A camera gimbal has two direct-drive motors whose outer ring turns. The cap closes the end of that ring and passes its torque, 0.08 N m at most, to the shaft. It turns slowly and through less than half a turn. No cooling air is needed, and dust and fingers should stay out.

Take the ring's end shoulder as zero. The ring is 30 mm outside, with a spigot 28.36 mm across and 3 mm high. The fixed winding inside also reaches 3 mm. The shaft has a 5.5 mm collar up to 7.5 mm and, above that, a ground seat of 4.02 mm, 4 mm long.

1,000 a year, two per aircraft.

All the torque passes through the shaft's seat here: 0.08 N m at a radius of 2 mm is 40 N of friction. A 4 mm bore pressed on the 4.02 mm seat over its full 4 mm length holds that, so no key or screw is needed. The roof therefore runs from the collar at 7.5 mm to the shaft's end at 11.5 mm.

The cap is turned from 6061-T6 aluminium and anodised. A 28.4 mm recess, 3.5 mm deep, centres it on the ring's spigot and leaves room for adhesive. Above that the bore narrows to 26 mm, for a 2 mm wall, and clears the winding by 4.5 mm.

The top and the side are closed, because the motor needs no air and dust should stay out. Even one 3 mm vent in the side would let in grit of up to 3 mm, and the gap between the turning magnets and the stator is only 0.5 mm. The outer edge has a 0.6 mm chamfer.

The part in CadQuery (millimetres):

```python
"""Gimbal cap."""

import cadquery as cq

MOTOR_D = 30
SPIGOT_D = 28.4
CAP_H = 11.5
COVER_ROOM, CAP_ROOM, CAP_BORE = 3.5, 7.5, 26  # the recess's depth, the height of the roof's underside, and the bore between them
SHAFT_D = 4

result = (
    cq.Workplane("XY")
    .circle(MOTOR_D / 2)
    .extrude(CAP_H)
    .faces(">Z")
    .chamfer(0.6)
    .cut(cq.Workplane("XY").circle(SPIGOT_D / 2).extrude(COVER_ROOM))
    .cut(cq.Workplane("XY").circle(CAP_BORE / 2).extrude(CAP_ROOM))
    .cut(cq.Workplane("XY").circle(SHAFT_D / 2).extrude(CAP_H))
)
```
